A motor controller inside a watertight vehicle hull has to lose up to 90 W through the hull's side, a 2.5 mm steel wall that may not be drilled. Design the piece between them. The controller's base is 190 x 158 mm with 4 mm thick ears; from its centre, four M5 x 12 screws stand at ±80 and ±72 mm. The wall carries four welded M8 studs, 25 mm long, at ±116 and ±70 mm from the same centre, each with a weld collar 11 mm in diameter that tapers off 3.5 mm above the wall. Free wall around is 300 x 200 mm. It rides over rough ground, dry, and 300 are wanted a year.

Thin steel carries heat sideways poorly, so the heat must be spread before it enters the wall. I use a flat plate of aluminium 6061-T6, 260 x 170 x 10 mm. It touches about 430 cm² of wall, against 300 cm² for the controller's base alone.

The 10 mm thickness also holds the threads: the M5 screws go 8 mm deep after passing the ears, so they neither touch the wall nor need nuts. The studs stand outside the controller's ends, so the plate is fixed first and the controller can be changed by itself.

The four 9 mm stud holes are countersunk to 16 mm on the wall side. Without that, the weld collars would hold the plate off the wall and the heat would meet an air gap. The outline is laser cut with 10 mm corners; holes are drilled and tapped. The plate stays uncoated for better contact, and it goes on with thermal paste: the thin welded wall is never quite flat, and a dry plate would touch it only in spots.

The part in CadQuery (millimetres):

```python
"""Heat spreader."""

import cadquery as cq

SIDES = (1, -1)  # along the plate's length
ENDS = (-1, 1)  # across it
THICK = 10
M8_HOLE = 9
SPREADER = (260, 170)
SPREADER_R = 10
COLLAR_SINK = 16
SPREADER_STUDS = [(side * 116, end * 70) for side in SIDES for end in ENDS]
CONTROLLER = (190, 130, 42)
EAR = 14
CONTROLLER_SCREWS = [(side * 80, end * (CONTROLLER[1] + EAR) / 2) for side in SIDES for end in ENDS]

spreader = (
    cq.Workplane("XY")
    .rect(*SPREADER)
    .extrude(THICK)
    .edges("|Z")
    .fillet(SPREADER_R)
    .faces("<Z")
    .workplane(origin=(0, 0, 0))
    .pushPoints(SPREADER_STUDS)
    .cskHole(M8_HOLE, COLLAR_SINK, 90)  # clears the stud's weld collar
    .pushPoints(CONTROLLER_SCREWS)
    .hole(5)
)

result = spreader
```
